This is the outside body of a cabinet door lock. Positions count up the door from the cutout's centre, heights from the face on the gasket.

- Door: cutout 150 x 25 mm, 1 to 3 mm thick; gasket 1.2 mm.
- Spindle at +49.5: journal 14.92 mm, 21 mm wave washer behind, seated at −2.5. Two opposite wings, 50° wide, radius 11.4, at heights 4.6 to 7.4, must stop after 90°.
- Folding handle: hinged there at height 14.5. Its skirt is 21.2 mm wide, with round ends centred at +49.5 and −60, and reaches down to 2.4.
- Lock barrel on the handle at −52: 17 mm across, to −17.9. Its pawl, 8 mm wide, reaches 11 mm sideways, top at −9.4.
- M4 screws from behind: gearbox at +28.5 and +70.5, cap at −16 and −69. Each has a locking and sealing patch, which keeps water out where the holes at +28.5 and −16 open into the recess. The cap seals on a 41 x 2 O-ring.

Loads: 455 N outward on the pawl, 35 N m on the wings. Splashing water. 100,000 a year.

The wings decide the material. At 35 N m each presses on its stop with about 1,790 N over 8.6 mm², or 210 MPa, too much for a moulded plastic. Die-cast zinc bears it and gives all these shapes in one shot. Only the 15 mm bearing and the M4 threads are cut afterwards; powder coat protects the rest.

The spigot is 149.5 x 24.5 mm, and everything behind it stays narrow enough to pass the cutout. The recess is 24.4 mm wide at its mouth, with 3° of draft.

The lock well ends at −9, so the pawl lies 0.4 mm under its wall and overlaps it by the full 1.8 mm thickness. The well runs on 4 mm below the barrel, because the barrel's foot swings down the door as the handle lifts. A shoulder outside the well seats the O-ring.

A groove in the back cores out the thick flanks. The screw bosses are 8.4 mm across.

CAD program (CadQuery, mm):

```python
"""Base."""

from math import cos, radians, sin, tan
import cadquery as cq

LENGTH, WIDTH, HEIGHT, CORNER = 158, 34, 14, 5
BAND, FLANK = 4, 17  # upright foot of the base, and the slope above it
SPIGOT_L, SPIGOT_W, SPIGOT_H, SPIGOT_R = 149.5, 24.5, 2, 3.2  # enters the trade cutout 150 x 25, doors 1 to 3 thick
RECESS_R, FLOOR = 12.2, 2
PIVOT_X, TAIL_X = 49.5, -60  # centres of the recess's round ends
WELL_X, WELL_L, WELL_R, CATCH_Z = -45.5, 20, 9.3, -9
SEAT_X, SEAT_L, SEAT_W, SEAT_R, SEAT_Z = -48.9, 49, 21.8, 5, -5.2  # the cap's O-ring lies round the lock well
BEARING_D, BEARING_Z, COLLAR_Z = 15, -2.5, 4.6
FALL_X, FALL_R = 30, 450  # from here the face falls away toward the top end
BOX_SCREW, BOSS_D, BOSS_Z = 21, 8.4, -10
LOW_X, EAR_X = -69, -16
CAP_SCREWS = [(LOW_X, -14.5, -17.7), (EAR_X, BOSS_Z, -15)]  # x, end of the boss, seat of the head
WALL = 2
TURN = 90
LEAD_IN = 20
FLANGE_R = 7.8
FLANGE_Z = 7.4
WING = 50
WAVE_D = 21
CAP_GAP = 1.6
PITCHES = {3: 0.5, 4: 0.7, 5: 0.8}
BOSSES = [*[(x, z) for x, z, _ in CAP_SCREWS], *[(PIVOT_X + s * BOX_SCREW, BOSS_Z) for s in (-1, 1)]]
BASE_TAPS = [(x, z, 4, 13.3 if x == LOW_X else 15.5) for x, z in BOSSES]


def drafted(plan, z0, z1, angle, radius=0):
    """Extrudes a sketch from height z0 to z1, narrowing by the draft angle, with a radius round its far end."""
    prism = cq.Workplane("XY").placeSketch(plan).extrude(abs(z1 - z0), taper=angle)
    if radius:
        prism = prism.faces(">Z").edges().fillet(radius)
    if z1 < z0:
        prism = prism.mirror("XY")
    return prism.translate((0, 0, z0))


def post(x, d, z0, z1, angle=1.5, y=0):
    """A drafted round boss or cored hole, d across at z0."""
    height = abs(z1 - z0)
    cone = cq.Solid.makeCone(
        d / 2, d / 2 - height * tan(radians(angle)), height, cq.Vector(x, y, z0), cq.Vector(0, 0, z1 - z0)
    )
    return cq.Workplane(obj=cone)


def bore(x, z, d, depth):
    """A drilled hole, with the drill's point."""
    return (
        cq.Workplane("XZ", origin=(x, 0, z))
        .polyline([(0, 0), (d / 2, 0), (d / 2, depth), (0, depth + 0.3 * d)])
        .close()
        .revolve()
    )


def tap(x, z, d, depth):
    """A tapped hole, drilled two pitches deeper than its thread."""
    thread = cq.Workplane("XY", origin=(x, 0, z)).circle(d / 2).extrude(depth)
    return bore(x, z, d - PITCHES[d], depth + 2 * PITCHES[d]).union(thread)


def polar(r, angle):
    return r * cos(radians(angle)), r * sin(radians(angle))


def sector(r0, r1, a0, a1, z0, z1, angle):
    """A drafted piece of a ring, from angle a0 to a1."""
    ring = post(0, 2 * r1, z0, z1, angle).cut(post(0, 2 * r0, z0, z1, -angle))
    corners = [polar(3 * r1, a) for a in (a0, (a0 + a1) / 2, a1)]
    wedge = cq.Sketch().polygon([(0, 0), *corners, (0, 0)])
    return ring.intersect(drafted(wedge, z0, z1, angle))


def oblong(x0, x1, r):
    return cq.Sketch().push([((x0 + x1) / 2, 0)]).slot(x1 - x0, 2 * r).reset()


def rounded(length, width, r, x=0):
    return cq.Sketch().push([(x, 0)]).rect(length, width).reset().vertices().fillet(r).reset()


def seat_plan(grow=0):
    return rounded(SEAT_L + 2 * grow, SEAT_W + 2 * grow, SEAT_R + grow, SEAT_X)


base = (
    drafted(rounded(LENGTH, WIDTH, CORNER), 0, BAND, 2)
    .faces(">Z")
    .wires()
    .toPending()
    .extrude(HEIGHT - BAND, taper=FLANK)
)
base = base.edges(
    cq.selectors.BoxSelector((-LENGTH, -WIDTH, BAND - 0.1), (LENGTH, WIDTH, BAND + 0.1))
).fillet(4.5)


def fall(angle):
    return FALL_X + FALL_R * sin(radians(angle)), HEIGHT - FALL_R * (1 - cos(radians(angle)))


base = base.cut(
    cq.Workplane("XZ")
    .moveTo(FALL_X, HEIGHT)
    .threePointArc(fall(3.25), fall(6.5))
    .lineTo(LENGTH, HEIGHT + 1)
    .lineTo(FALL_X, HEIGHT + 1)
    .close()
    .extrude(WIDTH, both=True)
)
base = (
    base.faces()
    .filter(lambda f: f.normalAt().z > 0.9)
    .edges()
    .filter(lambda e: abs(e.Center().x - FALL_X) > 1)
    .fillet(0.8)
)

# a groove cores out the thick flanks
base = base.cut(drafted(rounded(LENGTH - 3.6, WIDTH - 3.6, CORNER - 1), 0, 6, 2, 0.4))
base = base.union(drafted(rounded(LENGTH - 7.2, WIDTH - 7.2, CORNER - 2), 6, 0, 2))

# spigot
spigot = cq.Workplane("XY").placeSketch(rounded(SPIGOT_L, SPIGOT_W, SPIGOT_R)).extrude(-SPIGOT_H)
window = cq.Workplane("XY").placeSketch(rounded(30, SPIGOT_W - 2 * WALL, 2, 6)).extrude(-SPIGOT_H)
base = base.union(spigot.cut(window))

# lock well, with a shoulder for the O-ring
for grow, z0, z1 in ((CAP_GAP - 0.3, -SPIGOT_H, SEAT_Z), (0, SEAT_Z, CATCH_Z)):
    base = base.union(drafted(seat_plan(grow), z0, z1, 1))
for x, z in BOSSES:
    base = base.union(post(x, BOSS_D, -SPIGOT_H, z, 1))
base = base.cut(post(PIVOT_X + BOX_SCREW, 3.1, BOSS_Z, 8, 1.2))
base = base.cut(drafted(oblong(TAIL_X, PIVOT_X, RECESS_R), HEIGHT, FLOOR, 3, 0.6))

# the pawl catches under the well's wall
base = base.cut(drafted(oblong(WELL_X - WELL_L / 2, WELL_X + WELL_L / 2, WELL_R), FLOOR, CATCH_Z, 1.5))
base = base.union(post(EAR_X, 11, FLOOR, FLOOR + 2, 3))
base = base.union(post(PIVOT_X, 2 * RECESS_R + 0.4, FLOOR, COLLAR_Z, 3))  # the spindle's bearing
base = base.union(post(PIVOT_X, WAVE_D + 0.4, -SPIGOT_H, BEARING_Z, 3))

# two stops for the spindle's wings
for start in (TURN + WING / 2, TURN + WING / 2 + 180):
    stop = sector(
        FLANGE_R + 0.3, RECESS_R - 0.1, start, start + 180 - TURN - WING, COLLAR_Z, FLANGE_Z - 0.2, 1
    )
    base = base.union(stop.translate((PIVOT_X, 0, 0)))
base = base.cut(post(PIVOT_X, BEARING_D + 0.8, COLLAR_Z, COLLAR_Z - 1.2, LEAD_IN + 5))
base = base.cut(post(PIVOT_X, BEARING_D - 0.4, COLLAR_Z, BEARING_Z, 1.5))

# cored out
core = (
    rounded(10, SPIGOT_W - 2 * WALL, 1.5, PIVOT_X + BOX_SCREW - 2.4)
    .push([((PIVOT_X + BOX_SCREW + LENGTH) / 2, 0)])
    .slot(LENGTH - PIVOT_X - BOX_SCREW, BOSS_D + 0.2, mode="s")
    .reset()
)
base = base.cut(drafted(core, -SPIGOT_H, HEIGHT - 4.5, 2, 0.5))
for s in (-1, 1):
    base = base.cut(post(LOW_X + 1, 4.4, CATCH_Z, FLOOR - 1.5, 2, s * 6.8))
    base = base.cut(post(TAIL_X - 14.6, 2.6, 0, HEIGHT - 3.5, 1.5, s * 12.4))
    base = base.cut(post(PIVOT_X + 9, 3.4, -SPIGOT_H, COLLAR_Z - WALL, 2, s * 9))

base = base.cut(bore(PIVOT_X, BEARING_Z, BEARING_D, COLLAR_Z - BEARING_Z))
for hole in BASE_TAPS:
    base = base.cut(tap(*hole))

result = base
```
